Behind the gears of a small pressure gauge, a plate carries the rear ends of two shafts. It hangs from two pillars and touches nothing else. Measure x (right) and y (up) from the pinion's axis.

- Pivots, 0.76 mm across and 1.1 mm long: pinion at (0, 0), sector shaft at (13.67, -5.80). Both are oiled and must turn with very little friction.
- Pillar tenons, 1.5 mm across, at (-6.44, 2.74) and (8.59, -8.99).
- A fixed block fills the space below y = -11.5 between x = -7 and x = 7. The plate must clear it.
- The shafts' shoulders bear on its front face, under negligible load.
- The yearly need is 50,000.

The plate needs only to join four points, and three of them lie on one line: the first pillar, the pinion and the sector shaft. A triangle through the pillars and the sector shaft, widened by 2.5 mm all round, therefore holds every hole. Its rounded corner at the lower pillar passes the block's corner with nearly 0.5 mm to spare.

It is brass C260, a good bearing for oiled pivots and soft enough for staked pillars. One die stroke pierces and blanks it. The sheet is 0.8 mm thick, about the width of the smallest holes, so the punches hold up.

The two pivot holes are then reamed to 0.8 mm, for 0.04 mm of play. The 1.1 mm pivots reach right through, so the whole thickness serves as bearing.

CAD program (FreeCAD, mm):

```python
"""Rear plate."""

from math import asin, cos, degrees, radians, sin
import FreeCAD as App
import Part
from FreeCAD import Vector


def polar(radius, angle):
    return Vector(radius * cos(radians(angle)), radius * sin(radians(angle)), 0)


MODULE = 0.3
PINION_TEETH, WHEEL_TEETH, SECTOR_TEETH = 9, 90, 13
RATIO = WHEEL_TEETH / PINION_TEETH
CENTRES, MOVEMENT_ANGLE = MODULE * (PINION_TEETH + WHEEL_TEETH) / 2, -23
FAN_ANGLE = 360 / WHEEL_TEETH * SECTOR_TEETH
PLATE_T = 0.8
PLATE_RIM = 2.5
PILLAR_D, PILLAR_HOLE, PILLAR_AT, STOP_PILLAR_AT = 2.5, 1.5, 7, 6
PIVOT_HOLE = 0.8
FULL_SCALE = 30
SWEEP = 270
OVER_RANGE = 34  # psi at which the sector meets its stop


def scale_angle(psi):
    return 90 + (FULL_SCALE / 2 - psi) * SWEEP / FULL_SCALE


def sector_angle(psi):
    """At mid-scale the sector points at the pinion."""
    return MOVEMENT_ANGLE + 180 + (90 - scale_angle(psi)) / RATIO


ARBOR_AT = polar(CENTRES, MOVEMENT_ANGLE)
PILLARS = [polar(PILLAR_AT, MOVEMENT_ANGLE + 180),  # one anchors the hairspring, the other stops the sector
           ARBOR_AT + polar(STOP_PILLAR_AT, sector_angle(OVER_RANGE) + FAN_ANGLE / 2 + degrees(asin(PILLAR_D / 2 / STOP_PILLAR_AT)))]

outline = Part.Face(Part.makePolygon([*PILLARS, ARBOR_AT, PILLARS[0]]))
plate = outline.makeOffset2D(PLATE_RIM).extrude(Vector(0, 0, PLATE_T))

holes = [Part.makeCylinder(PIVOT_HOLE / 2, PLATE_T, at) for at in (Vector(0, 0, 0), ARBOR_AT)]
holes += [Part.makeCylinder(PILLAR_HOLE / 2, PLATE_T, at) for at in PILLARS]

result = plate.cut(holes)
Part.show(result)
```
